Inside a robot's elbow, the rear end of a long hollow shaft needs support between rows of gears. Datum: the shaft's axis, and the plane of two machined ledges in the housing; positive is toward the motors.

- The ledges lie at 195 to 218 mm on either side of the axis and are 68 mm high. They may be drilled.
- Bearing 6009 (45 x 75 x 16) sits from +6.4 to +22.4 mm. It must float endways, with a wave spring 2 mm long ahead of it.
- A gear hub 62 mm across meets the bearing from the front; the gear itself starts at -7.6 mm.
- A turned cap with a 110 mm pilot closes the rear at +22.4 mm and carries a smaller shaft's bearing.
- Keep clear of a column 58 mm across at (-103, -107) mm and a screw washer 44 mm across at (-103, +107).
- Radial load about 2 kN. The gears need the shaft centred after every refit.
- 600 a year.

Everything here happens between two flat ledges, so a flat bar across them does the job. I take 25.4 mm plate in 6061-T6: it holds the bearing's whole seat, the spring's 2 mm and a 3 mm recess for the cap's pilot.

The bar is 436 mm long. It is 128 mm high round the bearing and tapers to 68 at the ledges, which clears the column and the washer. Strength isn't in question: 2 kN in the middle of a 412 mm span gives about 4 MPa at the bore.

The seat is 75.02 mm, so the outer ring slides. A 66 mm opening passes the gear's hub and leaves a lip for the spring. Four M6 threads on a 94 mm circle take the cap.

Four M8 screws hold the bar, and two reamed 8 mm holes, 412 mm apart, bring it back to the same place. The outline touches nothing, so it is plasma-cut; only the seat and holes are milled.

The part in CadQuery (millimetres):

```python
"""Bearing bridge."""

import math
import cadquery as cq

LEAD_IN = 0.8
SNUG = 0.01
WAVE_GAP = 2

# bearing 6009
B6009_OD = 75
B6009_WIDTH = 16
B6009_SLIDING = B6009_OD + 2 * SNUG  # The bore in which it floats, G7.

BRIDGE_THICK = 25.4
BRIDGE_HALF = 218
BRIDGE_BOLT = (206, 22)
CAP_CIRCLE = 94
CAP_PILOT = (110, 3)

BRIDGE_DOWELS = [(-BRIDGE_BOLT[0], 0), (BRIDGE_BOLT[0], 0)]


def bridge_outline():
    return [(side * x, side * y) for side in (1, -1) for x, y in ((BRIDGE_HALF, -34), (BRIDGE_HALF, 34), (50, 64), (-50, 64))]


def bearing_seat():
    """A stepped bore, with a lead-in at the step that fits."""
    pilot, deep = CAP_PILOT
    bore, shoulder = B6009_SLIDING / 2, deep + B6009_WIDTH + WAVE_GAP
    through = (B6009_OD - 9) / 2
    return (
        cq.Workplane("XZ")
        .polyline([
            (0, -0.5),
            (pilot / 2, -0.5),
            (pilot / 2, deep),
            (bore + LEAD_IN, deep),
            (bore, deep + LEAD_IN),
            (bore, shoulder),
            (through, shoulder),
            (through, BRIDGE_THICK + 0.5),
            (0, BRIDGE_THICK + 0.5),
        ])
        .close()
        .revolve(360, (0, 0), (0, 1))
    )


def cap_threads():
    """M6, 14 deep, from the floor of the cap's recess."""
    d, pitch, depth = 6, 1, 14
    drill = d - pitch
    drill_depth = depth + 2.5 * pitch
    point = drill / 2 * math.tan(math.radians(20))
    hole = (
        cq.Workplane("XZ")
        .polyline([
            (0, -4),
            (d / 2, -4),
            (d / 2, depth),
            (drill / 2, depth),
            (drill / 2, drill_depth),
            (0, drill_depth + point),
        ])
        .close()
        .revolve(360, (0, 0), (0, 1))
        .val()
    )
    return (
        cq.Workplane("XY", origin=(0, 0, CAP_PILOT[1]))
        .polarArray(CAP_CIRCLE / 2, 45, 360, 4)
        .eachpoint(lambda loc: hole.moved(loc), useLocalCoordinates=True)
    )


def make_bearing_bridge():
    """z = 0 is its rear face, and z runs away from the motors: the ledges' plane is z = 25.4. The cap is centred in its recess; the bearing floats."""
    return (
        cq.Workplane("XY")
        .polyline(bridge_outline())
        .close()
        .extrude(BRIDGE_THICK)
        .edges("|Z")
        .fillet(12)
        .cut(bearing_seat())
        .cut(cap_threads())
        # clearance for M8
        .rarray(2 * BRIDGE_BOLT[0], 2 * BRIDGE_BOLT[1], 2, 2)
        .circle(9 / 2)
        .cutThruAll()
        # reamed for dowels
        .pushPoints(BRIDGE_DOWELS)
        .circle(8 / 2)
        .cutThruAll()
    )


result = make_bearing_bridge()
```
